This bracket turns on the pan servo of a small sensor mount and carries the tilt servo on its side. Datum: the pan axis at the pan horn's face; z up, y along the tilt axis.

1. The pan horn is 20 mm across, with a 7.7 mm pilot 1 mm high and four M2.5 threads on a 14 mm circle. Its M3 centre screw is fitted from above.
2. The tilt axis crosses the pan axis at z = 15.
3. The tilt servo's case is 40.4 × 20 mm, with its shaft 10.1 from one end and pointing to +y. Its flange underside lies at y = 13; the 4.4 mm holes are on 49.5 × 10.
4. A flanged ball bearing, 3 × 8 × 4 with a 9.5 × 0.9 flange, supports the other side and is screwed to the arm there. Its outer end is at y = -29.5, and it must not work out. Keep it within 0.3 mm of the shaft's line.
5. Swinging arms pass at y = 30.5 and -30. Stay within 43 mm of the tilt axis.
6. Either servo can stall at 1 N m.
7. Make 200 a year, for dry indoor use.

One piece of 2 mm 5052-H32 sheet, laser-cut and bent, joins the horn, servo and bearing without tooling.

The floor has a round lobe over the horn and an 8 mm hole for its pilot and centre screw. Four screws at 7 mm radius share the stall torque: 1,000 / (4 × 7) = 36 N each. Their 2.1 mm heads stay 0.9 mm below the servo's case.

Two tabs, 41.4 mm apart, leave 0.5 mm at each end of the case. Their holes are 4.1 mm, close on M4 screws. With the servo's 4.4 mm holes, the shaft can lie at most 0.05 + 0.2 = 0.25 mm off line at the tabs. This holds only if holes and bearing seat agree, so they are made after bending, in one set-up. The tabs' faces also aim the shaft at the bearing, 40 mm away: a bend 0.5° out would add 40 × tan 0.5° = 0.35 mm there. So the set-up is squared on those faces, within 0.05 mm over 40 mm, which keeps the total to 0.3 mm.

The bearing presses into a 7.99 mm seat in the ear. The lead-in is on the inside, because the bearing enters from there. Its flange then stops it going outward, and the arm outside stops it going inward.

CAD program (OpenSCAD, mm):

```openscad
// Cradle.

$fn = 96;
eps = 0.01;

CASE_L = 40.4;
SHAFT_FROM_END = 10.1;
CASE_MID = SHAFT_FROM_END - CASE_L / 2;
FLANGE_PITCH_X = 49.5;
FLANGE_PITCH_Y = 10;
HORN_D = 20;
HORN_PCD = 14;
PILOT_HOLE = 8;
M2_5_CLEAR = 2.9;
M4_CLOSE = 4.1;
SHEET = 2;
BEND_R = 2;
BEND_OUT = BEND_R + SHEET;
CRADLE_L = 58;
CRADLE_D = 41.4;
CRADLE_H = 25.5;
AXIS_H = 15;  // tilt axis above the underside
TAB_Y = 13;  // the face that the servo's flanges lie on
TAB_W = 8.3;
TAB_R = 3.5;
TAB_X = (CRADLE_L - TAB_W) / 2;
EAR_Y = TAB_Y - CRADLE_D;
EAR_W = 20.6;
FLOOR_FRONT = -9.5;
FLOOR_BACK = 5;
FLOOR_R = 4;
BEARING_D = 8;
BEARING_SEAT = BEARING_D - 0.01;  // reamed, and not masked: the anodising closes it to about N7
SEAT_MOUTH = BEARING_D + 0.6;
FLANGE_HOLES = [for (i = [1, -1], j = [-1, 1]) [CASE_MID + i * FLANGE_PITCH_X / 2, j * FLANGE_PITCH_Y / 2]];
HORN_HOLES = [for (a = [0:90:270]) HORN_PCD / 2 * [cos(a), sin(a)]];


// Section of a square bend that starts at the origin, runs along +x and turns up.
// Its ends reach eps into the sheet on either side.
module bend_section() {
    intersection() {
        translate([0, BEND_OUT])
            difference() {
                circle(BEND_OUT);
                circle(BEND_R);
            }
        square(BEND_OUT);
    }
    translate([-eps, 0])
        square([eps, SHEET]);
    translate([BEND_R, BEND_OUT])
        square([SHEET, eps]);
}

// Fillet in an inside corner at the origin, open towards +x and +y.
module inside_fillet(r) {
    difference() {
        translate([-eps, -eps])
            square(r + eps);
        translate([r, r])
            circle(r);
    }
}

// Fillets along the floor's back edge, from the lobe to a tab that starts at x.
module back_fillets(x, r) {
    y = FLOOR_BACK + r;
    lobe = sqrt(pow(HORN_D / 2 + r, 2) - pow(y, 2));
    difference() {
        polygon([[0, 0], [lobe, 0], [lobe, y]]);
        translate([lobe, y])
            circle(r);
    }
    translate([x, FLOOR_BACK])
        mirror([1, 0])
            inside_fillet(r);
}

// The floor between its bends, with a lobe over the horn.
module cradle_floor() {
    left = CASE_MID - CRADLE_L / 2;
    right = CASE_MID + CRADLE_L / 2;
    difference() {
        union() {
            hull() {
                translate([left, 0])
                    square([CRADLE_L, FLOOR_BACK]);
                for (x = [left + FLOOR_R, right - FLOOR_R])
                    translate([x, FLOOR_FRONT + FLOOR_R])
                        circle(FLOOR_R);
            }
            for (x = [left, right - TAB_W])
                translate([x, 0])
                    square([TAB_W, TAB_Y - BEND_OUT]);
            translate([-EAR_W / 2, EAR_Y + BEND_OUT])
                square([EAR_W, -EAR_Y - BEND_OUT]);
            circle(HORN_D / 2);
            for (i = [0, 1])
                mirror([i, 0])
                    translate([EAR_W / 2, FLOOR_FRONT])
                        mirror([0, 1])
                            inside_fillet(FLOOR_R);
            mirror([1, 0])
                back_fillets(-left - TAB_W, SHEET);
            back_fillets(right - TAB_W, SHEET / 2);
        }
        circle(PILOT_HOLE / 2);
    }
}

// The idler's ear above its bend; y is the height above the floor's underside.
module cradle_ear() {
    translate([0, AXIS_H])
        circle(EAR_W / 2);
    translate([-EAR_W / 2, BEND_OUT])
        square([EAR_W, AXIS_H - BEND_OUT]);
}

// Both servo tabs above their bends.
module cradle_tabs() {
    for (x = [CASE_MID - TAB_X, CASE_MID + TAB_X])
        translate([x, 0])
            hull() {
                translate([-TAB_W / 2, BEND_OUT])
                    square([TAB_W, CRADLE_H - TAB_R - BEND_OUT]);
                for (i = [-1, 1])
                    translate([i * (TAB_W / 2 - TAB_R), CRADLE_H - TAB_R])
                        circle(TAB_R);
            }
}

// Seat of the F693ZZ, sunk along +z from the ear's inner face.
module bearing_seat() {
    translate([0, 0, -eps])
        cylinder(h = SHEET + 2 * eps, r = BEARING_SEAT / 2);
    translate([0, 0, -eps])
        cylinder(h = (SEAT_MOUTH - BEARING_SEAT) / 2 + eps, r1 = SEAT_MOUTH / 2 + eps, r2 = BEARING_SEAT / 2);
}


difference() {
    union() {
        linear_extrude(SHEET)
            cradle_floor();
        translate([0, EAR_Y + BEND_OUT, 0])
            rotate([90, 0, -90])
                linear_extrude(EAR_W, center = true)
                    bend_section();
        translate([0, EAR_Y + SHEET, 0])
            rotate([90, 0, 0])
                linear_extrude(SHEET)
                    cradle_ear();
        for (x = [CASE_MID - TAB_X, CASE_MID + TAB_X])
            translate([x, TAB_Y - BEND_OUT, 0])
                rotate([90, 0, 90])
                    linear_extrude(TAB_W, center = true)
                        bend_section();
        translate([0, TAB_Y, 0])
            rotate([90, 0, 0])
                linear_extrude(SHEET)
                    cradle_tabs();
    }
    translate([0, EAR_Y + SHEET, AXIS_H])
        rotate([90, 0, 0])
            bearing_seat();
    // close holes for a standard servo's flanges, true to the bearing's seat: they hold the tilt shaft within 0.25 of its axis at the tabs
    translate([0, TAB_Y + eps, AXIS_H])
        rotate([90, 0, 0])
            for (p = FLANGE_HOLES)
                translate(p)
                    cylinder(h = SHEET + 2 * eps, r = M4_CLOSE / 2);
    for (p = HORN_HOLES)
        translate([p[0], p[1], -eps])
            cylinder(h = SHEET + 2 * eps, r = M2_5_CLEAR / 2);
}
```
